- A 15 kg battery slides sideways into a driverless truck on a steel tray. This part steers its front flank and then holds it in place.
- Datum: the plane of the battery's front flank; y from the truck's centre, z from the floor.
- Tray: its front flank lies in the same plane, from y -358 to -104. It is flat from z 250 to 323 and rounds over to its top at z 330.
- Battery: stands on the tray, z 330 to 510. It has M6 threads in its front flank at y -320 and -130, z 375, for screws 12 mm long.
- Load: 300 N along the direction of travel, twice the battery's weight, in hard stops and over sills.
- 300 a year; dry, indoors.

Tray and battery share one plane, so a flat plate can lie against both. It is welded to the tray below and screwed to the battery above, with no bend and no spacer.

I use 3 mm S235, laser cut. The plate covers z 295 to 395. Its lowest 28 mm lies on the flat part of the tray's flank, where it can be welded. The upper 65 mm stands beside the battery and guides it as it slides in.

The two 6.6 mm holes match the battery's threads. A 12 mm screw passes 3 mm of plate and leaves 9 mm in the battery. When the truck brakes, the battery leans on the plate; when it pulls away, the two screws hold 150 N each. The plate runs 20 mm past each hole, and its corners are rounded.

The model, in FreeCAD:

```python
"""Battery guide."""

import FreeCAD as App
import Part
from FreeCAD import Vector

T3 = 3.04
CLEAR = {3: 3.4, 4: 4.5, 5: 5.5, 6: 6.6, 8: 9, 10: 11}  # clearance holes
BATTERY_SCREWS = [(y, 375) for y in (-320, -130)]


(y0, z), (y1, _) = BATTERY_SCREWS
guide = Part.makeBox(T3, y1 - y0 + 40, 100, Vector(0, y0 - 20, z - 80))

# rounded corners: 5 at the bottom, 8 at the top
bottom = [e for e in guide.Edges if abs(e.Length - T3) < 1e-6 and e.CenterOfMass.z < z]
guide = guide.makeFillet(5, bottom)
top = [e for e in guide.Edges if abs(e.Length - T3) < 1e-6 and e.CenterOfMass.z > z]
guide = guide.makeFillet(8, top)

for y, z in BATTERY_SCREWS:
    guide = guide.cut(Part.makeCylinder(CLEAR[6] / 2, T3, Vector(0, y, z), Vector(1, 0, 0)))

result = guide
Part.show(result)
```
